Stop the battery rattling in a toy quadcopter. The cell is 42 x 21 x 7 mm, weighs 10 g and slides in lengthways until a catch snaps behind it. It must be pushed against that catch and down onto the bay's floor, yet still go in with a finger.

There are two places, and I'd like one part for both. At the front, 2.8 mm is left between the cell's end and a wall 6 mm high and 21 mm wide. Above the cell's rear end, a sloping seat leaves 4.1 mm at the entry, narrowing to 2.7 mm further in; it lies between two keels 7.9 mm apart and is 12 mm long. The cell may swell by 0.8 mm with age. That makes 200,000 pieces a year, stuck in by hand.

Soft foam can fill both gaps, take up the cell's swelling and still let it slide, which a moulded spring would need its own shape for in each place. I use self-adhesive foam, cut from strip on a steel-rule die.

The thickness is 4 mm. At the front that leaves 1.2 mm of squeeze against the catch. Above, the cell enters under the pad almost without touching, since the gap there is 4.1 mm, and meets up to 1.3 mm of squeeze as it goes home.

The face is 12 x 5 mm: low enough for the 6 mm wall, narrow enough for the keels and short enough for the seat. Corners are rounded to 0.5 mm. It is the same either way round, so the hand that sticks it can't get it wrong.

The part in OpenSCAD (millimetres):

```openscad
// Cell pad.

$fn = 96;

foam = [12, 5, 4];
foam_corner = 0.5;

linear_extrude(foam[2])
    offset(r = foam_corner)
        square([foam[0] - 2 * foam_corner, foam[1] - 2 * foam_corner], center = true);
```
